A photomultiplier sits in one room of an optical bench, while a lamp flashes into another room under the same flat metal lid. Light that creeps through the joint would be counted as signal. A seal under the lid should stop it.

Datum in mm: one corner of the room; depth from the lid's underside.

- Room, corners R10, walls leaning in 2° downward: (0,0) (54,0) (54,134) (-5,134) (-83,80) (-83,36) (0,36).
- A round boss, 11 mm across, stands in the wall at (27,-1.5).
- Lid screws, M3, at (0,0), (54,134), (-6,137), (-86,81.5) and (-83,36).
- The photomultiplier's tubular shield, 35 mm outside and 31 mm inside, stands at (-57.4,59.3). Its open top, 3.5 mm down, must be closed too.
- The photomultiplier ends 7 mm down.
- A grating spins at (27,108), its mount 12 mm down. Nothing may touch it.
- The lid comes off for service. 1,500 a year.

Two gaps need closing, the lid's joint and the top of the shield, and one soft pad can do both. It is cut with steel-rule dies from black foam, in two layers stuck together, and sticks to the lid, so it comes away with it.

The foam is 5 mm thick. Over the shield only 3.5 mm is free, so the rim sinks in by 1.5 mm, or 30%, and closes the tube all round. Elsewhere the pad hangs free, 2 mm above the photomultiplier and 7 mm above the spinning mount.

The lower layer, 2 mm thick, is 1.2 mm larger than the room on every side. The edge is meant to be squeezed against the walls and plug the room like a stopper, behind the metal joint. A round notch of 9 mm is meant to do the same at the 11 mm boss, with 1 mm of squeeze.

A single layer misses this. It sticks to the lid at its full size, so its outer 1.2 mm comes down on top of the walls, is pinched in the joint and holds the metal apart. So the layer at the lid, 3 mm of foam that is self-adhesive on both faces, is 2 mm smaller than the room on every side and has a notch of 15 mm. The lower layer is plain foam, as glue on its edge would catch on the lid. Its edge is a free lip, about 3 mm wide, which folds up inside the room as the lid goes down. The space for it beside the upper layer is 2 mm wide and 3 mm high. Try the fold with a pad cut by hand before the dies are made.

Corners of 10 mm radius keep the foam 0.9 mm away from the lid screws.

CAD program (FreeCAD, mm):

```python
"""Light seal. Plugs the emission room under the lid, and closes the top of the shield.

The emission room is the photomultiplier's. Its datum corner lies at x = -55, y = 129 here,
and z = 5 is the face that sticks to the lid. The two layers are drawn as one solid, the lip unfolded.
"""

import FreeCAD as App
import Part
from FreeCAD import Vector
from math import cos, radians, sin

CELL_X = -28
FACE_Y = 77
CELL_REACH = 30
CONJUGATE = 25
EMISSION_ROOM = ((-55, 129), (-1, 129), (-1, 263), (-60, 263), (-138, 209), (-138, 165), (-55, 165))
LOCK_AT = 29.5
PAD_T = 5
LIP_T = 2  # lower layer, plain foam; its edge folds up inside the room
PAD_GRIP = 1.2
PAD_NOTCH = 9
UPPER_INSET = 2  # keeps the layer at the lid off the tops of the walls
UPPER_NOTCH = 15


def polar(start, length, angle):
    return start[0] + length * cos(radians(angle)), start[1] + length * sin(radians(angle))


SAMPLE = (CELL_X, FACE_Y + CELL_REACH)
SLIT = polar(SAMPLE, 2 * CONJUGATE, 90)
LOCK = polar(SLIT, LOCK_AT, 270)


def pad_plan(grip):
    """The emission room's plan, larger by the grip on every side, its corners still sharp."""
    points = [Vector(x, y, 0) for x, y in EMISSION_ROOM]
    room = Part.makePolygon(points + points[:1])
    return Part.Face(room.makeOffset2D(grip, join=2).Wires[0])


def layer(grip, notch, bottom, top):
    """One layer of foam between two heights, notched for the boss."""
    thick = top - bottom
    foam = pad_plan(grip).extrude(Vector(0, 0, thick))
    foam = foam.makeFillet(10, [e for e in foam.Edges if e.BoundBox.ZLength > thick / 2])
    foam = foam.cut(Part.makeCylinder(notch / 2, thick, Vector(LOCK[0], LOCK[1], 0)))
    foam.translate(Vector(0, 0, bottom))
    return foam


pad = layer(PAD_GRIP, PAD_NOTCH, 0, LIP_T)
pad = pad.fuse(layer(-UPPER_INSET, UPPER_NOTCH, LIP_T, PAD_T))

result = pad
Part.show(result)
```
